- Dark, glossy window of a toy helicopter's canopy. It is for looks only and has to stay in after falls.
- Datum: mast axis at floor level; x forward, z up, y sideways; mm.
- It follows the canopy's outer surface, a smooth curve through these half-width/height points:
  - x 22: 15.0/29.9, 12.9/35.4, 8.7/38.5, crown 40.6
  - x 34: 13.3/23.3, 11.7/29.0, 8.2/32.9, crown 35.5
  - x 45: 10.0/21.3, 8.7/24.9, 6.2/27.1, crown 28.8; x 52.5: crown 22.6
- Opening from the side: lower rim (10.2, 37.0), (23.6, 30.5), (34.4, 24.0), (46, 22.2), (60, 22.0); upper edge from (10.2, 37.0) towards (40, 43.2).
- A roof tongue runs into the opening, half-width 8.9 at x 18 and 2.8 at x 33.2. A vent in it, x 15.6–24.4 and up to 6 wide, stays open.
- Canopy wall: 0.7 thick, flexible. On its inner face the first half-width/height point at each x is raised by a further 0.6, which thickens the wall a little below the rim.
- It goes in from the front, without tools. 500,000 a year.

The screen must go in by hand and then hold itself, so I mould it in black polypropylene, which bends without cracking. A polished cavity gives the gloss, with no paint.

The skin is 0.7 mm thick and lies 0.3 mm below the canopy's surface. The step makes the window read as a separate pane and hides small mismatches at the edge.

Two features hold it. A 0.7 mm flange slides under the roof's edge and its tongue, 0.02 mm below the canopy's inner face. It is a band that runs round the vent and leaves it open. Along the lower rim, two tabs a side, at x 27–31 and 41–45, reach 1.6 mm below the edge, inside the canopy wall. The flange goes in first, then the front is pressed down until the catches on the tabs snap into slots in the canopy wall.

Plain tabs would not lock. The canopy's inner face narrows downward from the rim, by about 0.3 to 0.6 mm a side over their length, so they would find no edge to catch on, and only friction and the tongue's stiffness would keep the front down in a fall. So each tab has a catch at the foot of its outer face, 0.4 mm proud and 0.6 mm high with a flat top. I ask the canopy's designer for a slot for each catch through the wall, 4.4 mm long in x and 0.8 mm high, following the rim and starting 0.9 mm below it. That leaves 0.1 mm above and below the catch and 0.2 mm at each end. The gap to the wall takes 0.02 mm of the catch and the wall's taper up to 0.04 mm, so over 0.3 mm of it lies under the slot's top edge. The catches hold only with these slots. Slides in the two moulds form them.

The model, in build123d:

```python
"""Windscreen."""

import functools
import math
from build123d import *

PLAY = 0.1
SKIN_T, SCREEN_STEP = 0.7, 0.3  # the wall
SHOULDER_LIFT = 0.6
CANOPY_ROWS = [
    (-28, 33.0, 10.0, 35.0, 8.7, 43.0, 8.1, 45.5, 7.1, 47.6, 5.0, 49.6, 51.0),
    (-21, 31.0, 11.8, 33.0, 10.3, 42.6, 9.6, 45.2, 8.5, 47.5, 6.0, 49.8, 51.4),
    (-14, 28.0, 13.5, 30.0, 11.9, 41.0, 11.2, 44.2, 10.1, 47.2, 7.2, 50.0, 52.0),
    (-6, 24.0, 15.2, 26.0, 13.6, 38.8, 12.8, 42.4, 11.5, 45.4, 9.6, 49.4, 53.0),
    (0, 21.0, 15.8, 23.0, 14.7, 37.4, 13.5, 41.4, 10.9, 44.0, 8.6, 48.6, 52.8),
    (5, 17.0, 15.6, 19.0, 15.3, 36.6, 13.6, 40.7, 10.0, 43.0, 6.9, 47.4, 51.4),
    (10, 12.5, 14.1, 14.5, 15.5, 35.6, 13.6, 40.0, 9.3, 42.2, 5.2, 45.4, 48.2),
    (13, 10.0, 12.8, 12.0, 15.5, 34.4, 13.4, 39.1, 9.0, 41.4, 4.6, 43.3, 45.0),
    (16, 8.6, 11.8, 10.6, 15.4, 33.0, 13.3, 38.0, 8.9, 40.5, 4.5, 42.1, 42.9),
    (22, 8.4, 11.0, 10.4, 15.0, 29.9, 12.9, 35.4, 8.7, 38.5, 4.5, 40.1, 40.6),
    (28, 8.6, 10.3, 10.6, 14.3, 26.5, 12.5, 32.3, 8.6, 35.9, 4.5, 37.7, 38.2),
    (34, 11.3, 9.8, 13.4, 13.3, 23.3, 11.7, 29.0, 8.2, 32.9, 4.3, 34.9, 35.5),
    (39, 11.9, 8.7, 13.5, 12.1, 22.0, 10.6, 27.0, 7.5, 30.3, 3.9, 32.1, 32.7),
    (45, 12.3, 6.8, 13.7, 10.0, 21.3, 8.7, 24.9, 6.2, 27.1, 3.2, 28.4, 28.8),
    (49, 13.0, 5.3, 14.2, 7.7, 20.6, 6.8, 23.1, 4.8, 24.6, 2.4, 25.5, 25.8),
    (52.5, 14.0, 3.7, 14.9, 5.1, 19.2, 4.4, 20.8, 3.1, 21.8, 1.6, 22.4, 22.6),
    (55.5, 15.2, 2.0, 15.7, 2.4, 17.5, 2.1, 18.3, 1.5, 18.8, 0.8, 19.1, 19.2),
    (57, 16.0, 0.7, 16.2, 0.8, 16.8, 0.7, 17.1, 0.5, 17.3, 0.3, 17.4, 17.45),
]
SCREEN_RIM = [(10.2, 37.0), (23.6, 30.5), (34.4, 24.0), (40, 22.8), (46, 22.2), (60, 22.0)]
SCREEN_BROW = (40, 43.2)
TONGUE = [(18, 8.9), (33.2, 2.8)]
LAP_INSET, BROW_LAP, TAB_DROP = SKIN_T + 0.02, [(12.5, 36.6), (19.5, 37.9), (19.5, 40.4), (12.5, 39.0)], 1.6
TONGUE_LAP = [(27.5, 1.6), (17, 6.8), (17, 10.3), (34.2, 3.6)]
SCREEN_TABS = [[(27, 12.8), (31, 12.2)], [(41, 9.8), (45, 8.3)]]  # their inner faces, in plan
TAB_CATCH = (0.4, 0.6)  # how far proud and how high, at the foot of each tab; it snaps into a slot in the canopy's wall


def flat(points, radius=0):
    """A polygon whose corners are rounded by radius, or by {corner's number: radius}."""
    area = sum(a[0] * b[1] - a[1] * b[0] for a, b in zip(points, points[1:] + points[:1]))
    face = Face(Wire.make_polygon(points if area > 0 else points[::-1]))
    for k, r in (radius if isinstance(radius, dict) else dict.fromkeys(range(len(points)), radius)).items():
        if r:
            face = face.fillet_2d(r, [face.vertices().sort_by_distance((*points[k], 0))[0]])
    return face


def both_sides(half):
    return half + [(x, -y) for x, y in half[::-1]]


def across(face, half=30):
    """A side view (x, z) drawn out across the helicopter."""
    return Solid.extrude(Plane.XZ.offset(half) * face, (0, 2 * half, 0))


def upright(face, z0, z1):
    return Solid.extrude(face.moved(Location((0, 0, z0))), (0, 0, z1 - z0))


def even_rows(rows, count=36):
    """Rows at even steps, on curves that pass through the given ones and never overshoot them."""
    steps = [math.hypot(b[0] - a[0], b[4] - a[4], b[-1] - a[-1]) for a, b in zip(rows, rows[1:])]
    rates = [[(v - u) / h for u, v in zip(a, b)] for a, b, h in zip(rows, rows[1:], steps)]
    slopes = [rates[0], *([2 * p * q / (p + q) if p * q > 0 else 0 for p, q in zip(a, b)] for a, b in zip(rates, rates[1:])), rates[-1]]
    out = []
    for i in range(count):
        s, k = i * sum(steps) / (count - 1), 0
        while k < len(steps) - 1 and s > steps[k]:
            s, k = s - steps[k], k + 1
        t, h = s / steps[k], steps[k]
        out.append([(1 + 2 * t) * (1 - t) ** 2 * a + t * (1 - t) ** 2 * h * p + t * t * (3 - 2 * t) * b + t * t * (t - 1) * h * q for a, b, p, q in zip(rows[k], rows[k + 1], slopes[k], slopes[k + 1])])
    return out


@functools.cache
def canopy_body(inset=0.0, lift=0.0):
    """The fuselage as one solid, with its surface moved inward by inset, and its shoulder upward by lift."""
    rows = even_rows(CANOPY_ROWS)
    halves = [[Vector(r[0], y, z) for y, z in [(0, r[1]), (r[2] / 2, (3 * r[1] + r[3]) / 4), *zip(r[2:12:2], r[3:12:2]), (0, r[12])]] for r in rows]
    other = lambda p: Vector(p.X, -p.Y, p.Z)
    sections = []
    for i, half in enumerate(halves):
        if half[3].Y < 4 * inset:
            break
        ring, moved = [other(half[1]), *half, other(half[-2])], []
        for j, p in enumerate(half):
            come, go = (p - ring[j]).normalized(), (ring[j + 2] - p).normalized()
            along = come if j == 3 else (come + go).normalized()
            normal = Vector(0, along.Z, -along.Y)
            step = halves[min(i + 1, len(rows) - 1)][j] - halves[max(i - 1, 0)][j]
            moved.append(p - normal * (inset * math.hypot(1, step.dot(normal) / step.X) / (along.dot(come) if j == 2 else 1)))
        moved[3] += Vector(0, 0, lift)
        lean = (moved[3] - moved[2]).normalized() * (moved[4] - moved[3]).length
        top = moved[3:] + [other(p) for p in moved[6:2:-1]]
        bottom = [other(p) for p in moved[2:0:-1]] + moved[:3]
        sections.append(Wire([Edge.make_spline(top, [lean, -other(lean)], parameters=list(range(9)), scale=False), Edge.make_line(top[-1], bottom[0]),
                              Edge.make_spline(bottom, parameters=list(range(5))), Edge.make_line(bottom[-1], top[0])]))
    return Solid.make_loft(sections)


def screen_opening(play=0.0):
    """The room of the windscreen: above the rim, ahead of the brow, and round the roof's tongue."""
    corner, brow = SCREEN_RIM[0], SCREEN_BROW
    tip = (corner[0] + 5 * play, corner[1] + 5 * play * (SCREEN_RIM[1][1] - corner[1]) / (SCREEN_RIM[1][0] - corner[0]))
    wedge = across(flat([tip, *SCREEN_RIM[1:], (SCREEN_RIM[-1][0], brow[1]), (brow[0], brow[1] - 3 * play)], {2: 6}))
    return wedge.cut(upright(flat(both_sides([(x + play, y + play) for x, y in TONGUE]), {1: 0.6, 2: 0.6}), 33, 50))


def screen_skin():
    return canopy_body(SCREEN_STEP) & screen_opening(PLAY)


@functools.cache
def screen_laps():
    """The flange under the canopy's roof, and the tabs inside its rim with their catches."""
    outer, inner = canopy_body(LAP_INSET, SHOULDER_LIFT), canopy_body(LAP_INSET + SKIN_T, SHOULDER_LIFT)
    vent_side = TONGUE_LAP[1]
    brow = across(flat(BROW_LAP)).cut(upright(flat(both_sides([(0, vent_side[1] + 0.2), (30, vent_side[1] + 0.2)])), 30, 50))
    band = upright(flat(both_sides(TONGUE_LAP)), 32.5, 45).fuse(brow)
    under_tabs = across(flat([*((x, z - TAB_DROP) for x, z in SCREEN_RIM), (SCREEN_RIM[-1][0], 50), (SCREEN_RIM[0][0], 50)]))
    foot = across(flat([(x, z - TAB_DROP) for x, z in SCREEN_RIM] + [(x, z - TAB_DROP + TAB_CATCH[1]) for x, z in SCREEN_RIM[::-1]]))
    blocks = [(side, upright(flat([*((x, side * y) for x, y in face), (face[1][0], side * 20), (face[0][0], side * 20)]), 15, 40)) for face in SCREEN_TABS for side in (-1, 1)]
    tabs = [outer & (block & under_tabs) for side, block in blocks]
    catches = [outer.moved(Location((0, side * TAB_CATCH[0], 0))) & (block & foot) for side, block in blocks]
    return [(outer & band).cut(inner), *tabs, *catches]


with BuildPart() as screen:
    add(screen_skin())
    add(canopy_body(SCREEN_STEP + SKIN_T), mode=Mode.SUBTRACT)
    add(screen_laps())

result = screen.part
```
